A cam with a 26.6 mm bore, its edge broken by 0.3 mm, floats up to 0.3 mm sideways on a 26 mm hub, and a DIN 471 circlip has to keep it from sliding off the end. This part lies between the cam's flat front face and the circlip, whose ring reaches a radius of only 14.5 mm at its narrowest and 16.9 mm at its lugs, and it must spread up to about 140 N of thrust when the machine drives the motor backwards. It runs in grease at up to 5,600 rpm with the hub and cam, the room along the hub is about 1 mm, and 3,000 are needed a year.

With the cam fully to one side, the edge of its bore lies 13.3 + 0.3 + 0.3 = 13.9 mm from the hub's axis. The circlip alone would overlap it by only about 0.6 mm at its narrowest.

A 35 mm washer reaches 17.5 mm. Even shifted on the hub, it covers the cam's face by more than 3 mm, and it backs the circlip's lugs as well.

The bore is 26.3 mm. That slips over the hub with 0.15 mm all round, yet keeps the washer nearly central while the cam moves beneath it.

Hardened spring steel strip, 0.91 mm thick, fits the 1 mm of room and resists dishing between circlip and cam. It comes ready hardened and flat, so nothing needs heat treatment afterwards. Laser cutting needs no die, which 3,000 plain rings a year would hardly repay, and tumbling removes the burr that would scratch the cam.

CAD program (build123d, mm):

```python
"""Thrust washer."""

from build123d import *

HUB_D = 26
WASHER_D = 35
WASHER_T, WASHER_PLAY = 0.91, 0.3  # 20 gauge strip
UP = (Align.CENTER, Align.CENTER, Align.MIN)

with BuildPart() as washer:
    Cylinder(WASHER_D / 2, WASHER_T, align=UP)
    Hole((HUB_D + WASHER_PLAY) / 2)

result = washer.part
```
